- The body of a vacuum reserve that keeps a glass pane held if the pump stops. Each lifter has two, one per circuit.
- Volume: at least 0.85 litre.
- Ends: two steel plates, 9.53 mm thick, close it airtight. Each is rounded to a 47.5 mm radius about the tube's axis and carries the ports and fixing screws.
- Room: up to 200 mm between the end plates; the second reserve's axis lies 98 mm to the side.
- Pressure: down to 0.9 bar below the air outside, cycling with each lift.
- Place: inside a ventilated cabinet, where the air may be damp.
- 120 a year.

Stock tube gives an airtight wall without a long seam, so only the two ends need welding. I choose S235, 88.9 mm outside with a 3.175 mm wall, sawn square to 180 mm.

The bore of 82.55 mm gives 0.96 litre, above the 0.85 litre asked. The outside leaves a ledge of 3 mm on each end plate's round edge for a fillet weld, and 9 mm to the tube of the reserve beside it. The end plates of the two reserves are closer, 3 mm apart.

Strength does not set the wall. At 0.9 bar the hoop stress is 0.09 x 44.45 / 3.175 = 1.3 MPa. The thickness is there so that the weld does not burn through. The tube has no holes of its own, since all ports are in the ends. It is zinc plated after welding, with the ports plugged so that no acid gets in and stays in the end joints. The plating therefore leaves the bore bare, and damp air drawn in from the pads would rust it. The wall has steel to spare, but loose rust could keep the check valve or the solenoid valve on the ends from sealing, and the pane would lose its vacuum. So after plating the bore is lined with epoxy tank sealer, swilled round through the ports, drained and cured before the valves go in, with the port threads kept clean.

CAD program (CadQuery, mm):

```python
"""Reserve tube."""

import cadquery as cq

TANK_D = 88.9
TANK_WALL = 3.175
TANK_LENGTH = 180

bore = TANK_D - 2 * TANK_WALL
outside = TANK_D
high = TANK_LENGTH

result = cq.Workplane("XY").circle(outside / 2).circle(bore / 2).extrude(high)
```
